A toy dog has an opening in its back, across the seam of its two trunk shells. We need the black panel that fills it.

- Opening: a rounded oval 50.8 mm long and 39.9 mm wide at most, with 1 mm shell walls round it.
- Datum: the flat roof of the gearbox below, 17 mm wide. It runs under the opening from the front end to 40 mm behind it.
- The back's outer surface on the centre line lies above that roof by 2.8 mm at 14 mm from the opening's front end, 5.4 at 24, 7.6 at 35 and 7.1 at 46. It falls away to both sides.
- The panel goes in before the second trunk shell closes, and must then be impossible to pull out.
- A child's hand may press on it with up to 110 N.
- Indoor use; the black must not wear off.
- 200,000 a year.

The panel follows the trunk's curve and stands 0.4 mm proud, so small differences in height at its edge do not show as a sunken step. It is moulded in black ABS, coloured through, with a 1.0 mm wall and 0.15 mm of gap all round.

Four lugs, 4 x 5 mm, reach about 2 mm under the shells' edges. The panel is slid sideways under one shell, and the other then closes over the remaining two lugs, so it needs no screws or glue.

A thin curved panel would sag under a hand. Two cross ribs, 15.4 mm long and 0.9 mm thick, reach down to 0.1 mm above the gearbox roof. If they took the whole 110 N, they would see 110/(2 × 15.4 × 0.9) = 4 MPa.

On the cross ribs alone, the panel would not bear that hand. Its front end would hang 21 mm beyond them and its rear end 14 mm, and the lugs only stop it from rising. A hand in the dip of the back, 7 mm ahead of the front rib, would bend it there with 110 × 7 = 770 N mm. The curved section has about 27 mm⁴, and its edges lie 2.5 mm from the neutral axis: 770 × 2.5/27 = 71 MPa, while ABS yields at about 40. So two lengthwise ribs, 0.9 mm thick and 6 mm to each side of its middle, run from 3 mm behind its front end to 3 mm short of its rear end. Over the gearbox they reach as low as the cross ribs, so a hand in the dip bears straight down on the roof. Behind it they slope up in a straight line, from 7 mm deep at the gearbox's end to 1 mm at their own, because the tail's eye is slid in beneath them after the panel; it passes with 0.4 mm to spare. A hand 7 mm behind the gearbox also bends the panel with 770 N mm. With the ribs, the section there has about 175 mm⁴, and their edges lie 6 mm from the neutral axis: 770 × 6/175 = 26 MPa.

The part in FreeCAD (millimetres):

```python
"""Back patch.

x points to the dog's left, y to its rear and z up; x = 0 is the seam. The opening's front end lies at y = 25.85,
and the gearbox's roof at z = 76.9.
"""

import math
import FreeCAD as App
import Part
from FreeCAD import Vector

AXIS_Z = 53
SHOULDER = (0, AXIS_Z)
WALL = 1.0
RIB = 0.9
DRAFT = 0.6
TRUNK = [
    (-34.5, 3, 50.5, 56, 2, 2), (-33.7, 10, 45, 62, 2.1, 2.1), (-31, 18.5, 39, 69, 2.2, 2.2), (-26.5, 25.5, 33.5, 75, 2.3, 2.4),
    (-19.5, 31, 28, 80.5, 2.4, 2.6), (-10, 34, 24.5, 85, 2.5, 2.8), (1, 35, 23.5, 87.3, 2.6, 3), (12, 33.5, 25.3, 86.8, 2.6, 3),
    (22, 30, 28, 84.5, 2.6, 2.9), (31, 27.5, 29.7, 81, 2.8, 2.8), (40, 29.5, 30, 79.7, 3, 2.8), (50, 33, 28, 82.3, 2.9, 3),
    (61, 34.5, 25.4, 84.5, 2.8, 3.2), (72, 34, 25, 84, 2.7, 3), (81, 31.5, 27.5, 80.5, 2.5, 2.8), (87.5, 26, 32, 73.5, 2.4, 2.5),
    (91.8, 18, 38.5, 66, 2.2, 2.2), (93.9, 10, 45, 59.5, 2.1, 2.1), (94.5, 3, 50.3, 55, 2, 2)]
PATCH = [(0, 26), (7, 27.2), (14, 31), (19.3, 36.5), (19.8, 45), (19.3, 57), (17.5, 68), (10.5, 74.8), (0, 76.5)]  # x, y
PATCH_PROUD, PATCH_FEET, PATCH_LUG, PATCH_PARTING = 0.4, (47, 62), (4, 5), 68
PATCH_LUGS = [(20, 43, 72.9), (19.3, 61, 77.3)]  # x, y, underside
PATCH_SPINES, PATCH_SLOPE = (6, 29, 73.5), (66.3, 34)  # x, from, to; the gearbox's end, and the angle at which they rise behind it
MODULE = 0.5
PINION_TEETH = 10
WHEEL_TEETH = 32
OUTPUT_TEETH = 38
GEAR_SLOPES = (36, -9, 44)  # from each axle to the next, crank first
CASE_IN = 7.7
CASE_WALL = 0.95
MOTOR_D = 20.1


def tan(degrees):
    return math.tan(math.radians(degrees))


def polar(at, length, degrees):
    return at[0] + length * math.cos(math.radians(degrees)), at[1] + length * math.sin(math.radians(degrees))


def spacing(teeth):
    return MODULE * (teeth + PINION_TEETH) / 2


THIRD = polar(SHOULDER, spacing(OUTPUT_TEETH), GEAR_SLOPES[0])
SECOND = polar(THIRD, spacing(WHEEL_TEETH), GEAR_SLOPES[1])
CROWN = polar(SECOND, spacing(WHEEL_TEETH), GEAR_SLOPES[2])
MOTOR_Z = CROWN[1]
CASE_ROOF = MOTOR_Z + MOTOR_D / 2 + 0.2


def lofted(rings, depth, axis):
    """A smooth solid through rings of points, or the one that lies depth under its surface."""
    last, count, wires, steps = len(rings) - 1, len(rings[0]), [], [0.0]
    for k in range(count):
        steps.append(steps[-1] + (rings[last // 2][(k + 1) % count] - rings[last // 2][k]).Length)
    for i, ring in enumerate(rings):
        along = [(rings[min(i + 1, last)][k] - p).normalize() if i < last else Vector() for k, p in enumerate(ring)]
        along = [a + (p - rings[i - 1][k]).normalize() if i else a for (k, p), a in zip(enumerate(ring), along)]
        around = [(ring[(k + 1) % count] - p).normalize() + (p - ring[k - 1]).normalize() for k, p in enumerate(ring)]
        points = [p - t.cross(a).normalize() * depth for p, t, a in zip(ring, around, along)]
        if i in (0, last):
            level = sum(p.dot(axis) for p in points) / count
            points = [p + axis * (level - p.dot(axis)) for p in points]
        curve = Part.BSplineCurve()
        curve.interpolate(Points=points, PeriodicFlag=True, Parameters=steps)
        wires.append(Part.Wire([curve.toShape()]))
    return Part.makeLoft(wires, True, False, False, 8)


def trunk(depth=0):
    rings = []
    for y, half, belly, back, above, below in TRUNK:
        ring = []
        for k in range(24):
            c, s = polar((0, 0), 1, 187.5 - 15 * k)
            n, rise = (above, back - AXIS_Z) if s > 0 else (below, AXIS_Z - belly)
            r = (abs(c) ** n + abs(s) ** n) ** (-1 / n)
            ring.append(Vector(half * r * c, y, AXIS_Z + rise * r * s))
        rings.append(ring)
    return lofted(rings, depth, Vector(0, 1, 0))


def wedge(at, long, wide, length, draft=DRAFT):
    """long by wide around the point at, and larger by the draft upwards."""
    wires = []
    for z in (0, length):
        x, y = long / 2 + z * tan(draft), wide / 2 + z * tan(draft)
        corners = [(-x, -y), (x, -y), (x, y), (-x, y), (-x, -y)]
        wires.append(Part.makePolygon([at + Vector(cx, cy, z) for cx, cy in corners]))
    return Part.makeLoft(wires, True, True)


def block(x, y, z):
    """A box between those limits."""
    return Part.makeBox(x[1] - x[0], y[1] - y[0], z[1] - z[0], Vector(x[0], y[0], z[0]))


def both_sides(half):
    return [*half, *((-x, y) for x, y in reversed(half) if x)]


def patch_prism():
    outline = Part.BSplineCurve()
    outline.interpolate(Points=[Vector(x, y, PATCH_PARTING) for x, y in both_sides(PATCH)], PeriodicFlag=True)
    return Part.Face(Part.Wire([outline.toShape()])).extrude(Vector(0, 0, 25))


def back_patch_halves():
    lugs = [(x * way, y, under) for x, y, under in PATCH_LUGS for way in (1, -1)]
    dx, dy = PATCH_LUG[0] / 2, PATCH_LUG[1] / 2
    outside = patch_prism().common(trunk(-PATCH_PROUD))
    lining = trunk(WALL + 0.1)
    for x, y, under in lugs:  # lugs under the shells' edges
        outside = outside.fuse(block((x - dx, x + dx), (y - dy, y + dy), (PATCH_PARTING, 90)).common(lining))

    inside = trunk(WALL - PATCH_PROUD)
    for x, y, under in lugs:
        inside = inside.cut(wedge(Vector(x, y, under), *PATCH_LUG, 12, 1))
    (aside, front, rear), (end, rise), foot = PATCH_SPINES, PATCH_SLOPE, CASE_ROOF + CASE_WALL + 0.1
    for y in PATCH_FEET:  # feet that stand on the gearbox
        inside = inside.cut(wedge(Vector(0, y, foot), 2 * CASE_IN, RIB, 12))
    ramp = block((-10, 10), (-5, 15), (-15, 0))  # room for the tail's eye
    ramp = ramp.rotated(Vector(0, 0, 0), Vector(1, 0, 0), rise).translated(Vector(0, end, foot))
    for x in (aside, -aside):  # lengthwise ribs, which bear a hand between and beyond the feet
        inside = inside.cut(wedge(Vector(x, (front + rear) / 2, foot), RIB, rear - front, 12).cut(ramp))
    return outside, inside


outside, inside = back_patch_halves()
result = outside.cut(inside).removeSplitter()
Part.show(result)
```
